Our exhibit platform has a welded frame of 40 mm square steel tube with a 1.5 mm wall. M10 bolts cross the tubes at right angles and hold castors, housings and a column. Each is tightened to about 12 kN, which would dent the bare tube.

Design the part that carries this clamp load from one tube face to the other. It ends flush with both faces, 40 mm apart. The bolt must pass with normal clearance. We drill the tube to suit the part, but a washer of 20 mm outside diameter must still cover the hole. The frame is painted and stays indoors. Sixteen are needed, once.

The part is a short column in compression, fixed in thin steel tube. S235 welds to the tube without trouble, and a plain ring is quick to turn from bar.

The bore is 11 mm, the normal clearance for M10. An outside diameter of 16 mm leaves a 2.5 mm wall and stays well under the 20 mm washer. The outer edges have 0.4 mm chamfers, so the end face is 15.2 mm across. Its area is π/4 × (15.2² − 11²) = 86 mm², and 12 kN gives 139 MPa against a yield of 235 MPa.

The length is 40 mm, equal to the tube. The chamfers help the ring into its drilled holes and leave a small groove for the weld, which is then dressed flush.

CAD program (build123d, mm):

```python
"""Crush sleeve."""

from build123d import *

CLEAR = {3: 3.4, 4: 4.5, 5: 5.5, 6: 6.6, 8: 9, 10: 11}
FRAME_TUBE = 40
CRUSH_D = 16


def outline(corners, mode=Mode.ADD):
    """A polygon of (u, v) or (u, v, radius) corners, in the open sketch."""
    corners = [tuple(c) for c in corners]
    with BuildLine() as line:
        FilletPolyline(*[c[:2] for c in corners], radius=[c[2] if len(c) > 2 else 0 for c in corners], close=True)
    make_face(line.edges(), mode=mode)


def turned(profile):
    """A solid of revolution about z, from (radius, z) corners."""
    with BuildSketch(Plane.XZ) as section:
        outline(profile)
    revolve(section.sketch, Axis.Z)


def ring(bore, d, length):
    """A turned sleeve with its edges broken."""
    c = 0.4
    turned([(bore / 2, 0), (d / 2 - c, 0), (d / 2, c), (d / 2, length - c), (d / 2 - c, length), (bore / 2, length)])


with BuildPart() as sleeve:
    ring(CLEAR[10], CRUSH_D, FRAME_TUBE)

result = sleeve.part
```
